We need the lid that hides the water filler and two switches at the back of a round floor robot. The owner lifts it off by hand, without tools.

Datum: the robot's centre, y to the rear, z = 0 on the deck that the lid lies on.
- The main top panel is a disc of radius 160 with its top at z 2.5. Its flat ends at radius 155, and its rim falls to z 1.9 at radius 159.4. It stops at a straight edge at y 90.6. The lid completes the disc, flush, with a 0.8 gap.
- The deck has two wells, 9.3 in diameter and 3 deep, at x ±62, y 122. At the bottom of each lies the face of a 6 × 3 disc magnet.
- A switch under the lid reaches z -1.4.
- A finger notch in the deck lies at the rear edge, x 0.

Indoor use, wet hands. 50,000 a year.

The lid is the missing segment of the disc: 2.5 mm thick, from y 91.4 to radius 160, with the main panel's rim profile, so the two read as one top. The underside is flat and lies on the deck, which leaves 1.4 mm over the switch.

Two rings, 9 mm outside and 3 mm deep, hang into the deck's wells. Each takes a 6 × 3 magnet in a 6.1 mm bore, so the magnets meet face to face at z -3. With 0.15 mm of room all round, the same rings locate the lid; no hooks or hinge are needed, and it lifts straight off.

It is moulded in PC-ABS in a plain two-plate tool, with a textured top. The wide gate sits on the straight front edge, in the seam, where its mark is hidden. A 0.4 mm chamfer breaks that edge.

The part in FreeCAD (millimetres):

```python
"""Rear lid. Here z = 0 is the floor under the robot: the deck, the brief's z = 0, lies at PANEL, z 74.5."""

import FreeCAD as App
import Part
from FreeCAD import Vector

SKIN = 2.5
SIDES = (1, -1)  # left, right
TOP = 77
PANEL = TOP - SKIN
PANEL_R, PANEL_FLAT_R, SEAM_Y, SEAM = 160, 155, 91, 0.8
LID_MAGNETS = [(s * 62, 122) for s in SIDES]
MAGNET_H = 3
MAGNET_SEAT = 6.1
MAGNET_Z = PANEL - MAGNET_H


def ring(outer, inner, point, start, end):
    base = Vector(point[0], point[1], start)
    return Part.makeCylinder(outer / 2, end - start, base).cut(Part.makeCylinder(inner / 2, end - start, base))


def outline(*points):
    """The face with these (y, z) corners, at x = 0."""
    corners = [Vector(0, y, z) for y, z in points]
    return Part.Face(Part.makePolygon(corners + corners[:1]))


def turned(*profile):
    """The profile (radius, z) revolved about the z axis. Its seam lies at the front."""
    face = outline(*[(-r, z) for r, z in profile])
    return face.revolve(Vector(0, 0, 0), Vector(0, 0, 1), 360)


def top_disc():
    return turned((0, PANEL), (PANEL_R, PANEL), (PANEL_R - 0.1, TOP - 1), (PANEL_R - 0.6, TOP - 0.6), (PANEL_FLAT_R, TOP), (0, TOP))


def seam_cut(way):
    """All that lies beyond the seam on that side, with the chamfer of the panel's edge."""
    edge = SEAM_Y - way * SEAM / 2
    face = outline((edge, PANEL - 1), (edge, TOP - 0.4), (edge - way * 1.4, TOP + 1), (way * 200, TOP + 1), (way * 200, PANEL - 1))
    return face.translated(Vector(-200, 0, 0)).extrude(Vector(400, 0, 0))


lid = top_disc().cut(seam_cut(-1))
lid = lid.multiFuse([ring(9, MAGNET_SEAT, p, MAGNET_Z, PANEL) for p in LID_MAGNETS]).removeSplitter()

result = lid
Part.show(result)
```
